On a pool vacuum's oval neck, a ring has to shut in the latch and serve as its thumb button, needing no more than 20 N from a wet hand. The neck's seat is 54.8 × 34.2 mm at z 40 (z up from the neck's pivot), tapers 0.6° a side, and lies between a ledge at z 28 and a shoulder at z 48.3, both slanted 15° and lower at the front; at its back stands a barb 8 mm wide and 0.7 mm high, from z 41 to 44. In front the neck is flattened to 15.3 mm from its axis, and the latch's 17 mm wide cross bar, from z 39.8 to 42.3, must be pushed in about 0.8 mm. The pump body rests on the shoulder and must not load the ring; 30,000 a year, in sun and chlorine.

A closed band can be its own spring, so there is no separate button. I mould it in ASA with a wall of about 1.35 mm, thin enough for a thumb to bend the front onto the latch's bar. The thumb force is still to be tested.

It is 19.5 mm high on the axis and ends 0.8 mm short of the neck's shoulder, so the pump body bears on the neck alone. As the front bends in, it rides up the slanted ledge; a 0.6 mm bevel inside the upper edge leads it under the shoulder.

The pad has curved sides and stands in a field sunk by 0.25 mm, so a finger finds it under water. A window at the back, 0.2 mm larger all round than the barb, snaps over it. One slide forms the pad, another the window.

The part in build123d (millimetres):

```python
"""Collar."""

import math
from build123d import *

FINE_DRAFT = 0.6  # ribs, long cores and faces that fit
PLAY = 0.2  # between mouldings
FLAT = 10.3
SLANT = 15.0  # of the neck's ledge and shoulder, and of the collar's ends
SHOULDER = 48.3
LEDGE = 28.0
TAPER_Z = 40.0  # the height at which the next two radii hold
SEAT_R = 17.1
COLLAR_R = 18.6
COLLAR_H, COLLAR_PLAY = 19.5, 0.15
BARB_W = 8.0
BARB_Z = 41.0
BARB_L = 3.0
PAD_SIDE = [(15.0, 24.7), (14.8, 33.0), (11.1, 40.8)]  # x, z of its curved side
FIELD_SIDE, FIELD_DEPTH = [(16.4, 22.0), (16.4, 33.0), (11.5, 43.5)], 0.25  # the pad stands in a sunken field
COLLAR_BEVEL = 0.6  # inside the band's upper edge: it leads the band in under the neck's shoulder


def slope(degrees):
    return math.tan(math.radians(degrees))


def pad(sketch, z0, z1, draft=FINE_DRAFT):
    """A sketch that stands at z0 and narrows toward z1, or widens if the draft is negative."""
    return extrude(sketch.moved(Location((0, 0, z0))), amount=z1 - z0, taper=draft, mode=Mode.PRIVATE)


def oval(length, width, z0, z1, draft=FINE_DRAFT):
    with BuildSketch() as plan:
        SlotOverall(length, width)
    return pad(plan.sketch, z0, z1, draft)


def across(outline, x0, x1):
    """An outline of (y, z) points, drawn out along x."""
    return Solid.extrude(Face(Wire.make_polygon([(x0, y, z) for y, z in outline])), (x1 - x0, 0, 0))


def slanted(z):
    return Plane((0, 0, z), x_dir=(1, 0, 0), z_dir=(0, -slope(SLANT), 1))


def radius_at(r, z):
    return r - (z - TAPER_Z) * slope(FINE_DRAFT)


def tube(r, z0, z1):
    """A solid oval that has the radius r at TAPER_Z and narrows upward."""
    return oval(2 * (FLAT + radius_at(r, z0)), 2 * radius_at(r, z0), z0, z1)


def panel(side, grow=0.0):
    """The outline of the collar's pad or of its field, drawn out through the front half of the neck."""
    (x0, z0), (x1, z1), (x2, z2) = side
    right = [(x0 + grow, z0 - grow), (x1 + grow, z1), (x2 + grow * 0.6, z2 + grow)]
    with BuildPart() as prism:
        with BuildSketch(Plane.XZ.offset(10)):
            with BuildLine():
                arcs = [ThreePointArc(*((way * x, z) for x, z in right)) for way in (1, -1)]
                Line(arcs[0] @ 0, arcs[1] @ 0)
                Line(arcs[0] @ 1, arcs[1] @ 1)
            make_face()
        extrude(amount=15)
    return prism.part


def barb_window():
    return across([(10, BARB_Z - PLAY), (25, BARB_Z - PLAY), (25, BARB_Z + BARB_L + PLAY), (10, BARB_Z + BARB_L + PLAY)], -BARB_W / 2 - PLAY, BARB_W / 2 + PLAY)


span = (LEDGE - 10, SHOULDER + 10)
with BuildPart() as collar:
    add(tube(COLLAR_R, *span))
    add(tube(SEAT_R + COLLAR_PLAY, *span), mode=Mode.SUBTRACT)
    split(bisect_by=slanted(LEDGE), keep=Keep.TOP)
    split(bisect_by=slanted(LEDGE + COLLAR_H), keep=Keep.BOTTOM)
    ends = collar.faces().filter_by(slanted(0))
    chamfer([*ends.sort_by(Axis.Z)[0].inner_wires()[0].edges(), *ends.sort_by(Axis.Z)[1].outer_wire().edges()], 0.3)
    chamfer(collar.faces().filter_by(slanted(0)).sort_by(Axis.Z)[-1].inner_wires()[0].edges(), COLLAR_BEVEL)
    add(panel(FIELD_SIDE) - panel(PAD_SIDE) - tube(COLLAR_R - FIELD_DEPTH, *span), mode=Mode.SUBTRACT)
    add(barb_window(), mode=Mode.SUBTRACT)

result = collar.part
```
